The trigger of a spray gun swings about 10° on a pin that the user can take out with a small screwdriver. The pin passes through a 4.1 mm hole in the 20 mm wide aluminium body, 4.3 mm washers and the trigger's two 4.2 mm eyes, each in 1.5 mm steel; over the eyes' outer faces the stack is 25.1 mm. It must stay put in use without squeezing the trigger. The worst pull loads it with 150 N, shared by the two eyes. Paint, thinners and damp get at it, and 30,000 a year are wanted.

A headed pin with a snap-on clip comes out with a screwdriver and cannot clamp the trigger as a screw could. The pin is 4 mm stainless steel 304, which needs no coating against damp.

It is cold-headed from wire. The 7.5 mm head is 1.9 wire diameters, within what heading gives cleanly. The groove for the clip is rolled to 3.2 mm diameter and 0.65 mm wide. It starts 0.3 mm beyond the trigger's outer face, so the trigger stays free. The end is chamfered to find the holes.

Each eye puts 75 N on 12.6 mm², 6 MPa in shear. The eye's middle stands 1.8 mm from the body, so bending adds 75 × 1.8 / 6.28 = 21 MPa. The groove lies outside the eyes, where the pull does not load it.

The model, in OpenSCAD:

```openscad
// Pivot pin.

$fn = 96;

PIN_D = 4;
HALF = 10;
SHEET = 1.5;
WASHER_T = 0.8;
SIDE_PLAY = 0.25;
FORK = HALF + WASHER_T + SIDE_PLAY + SHEET;
PIN_OUT = [[3.4, -FORK - 2.4], [PIN_D, -FORK - 2.1], [PIN_D, FORK], [7.5, FORK], [7.5, FORK + 1.4], [6.7, FORK + 1.8]];
PIN_GROOVES = [[3.2, -FORK - 0.95, -FORK - 0.3]];  // for a DIN 6799 clip

// Half the section of a round piece, closed along its axis.
module section(outline) {
    polygon([
        [0, outline[0][1]],
        for (p = outline) [p[0] / 2, p[1]],
        [0, outline[len(outline) - 1][1]]
    ]);
}

rotate_extrude()
    difference() {
        section(PIN_OUT);
        for (g = PIN_GROOVES)
            translate([g[0] / 2, g[1]])
                square([PIN_D, g[2] - g[1]]);
    }
```
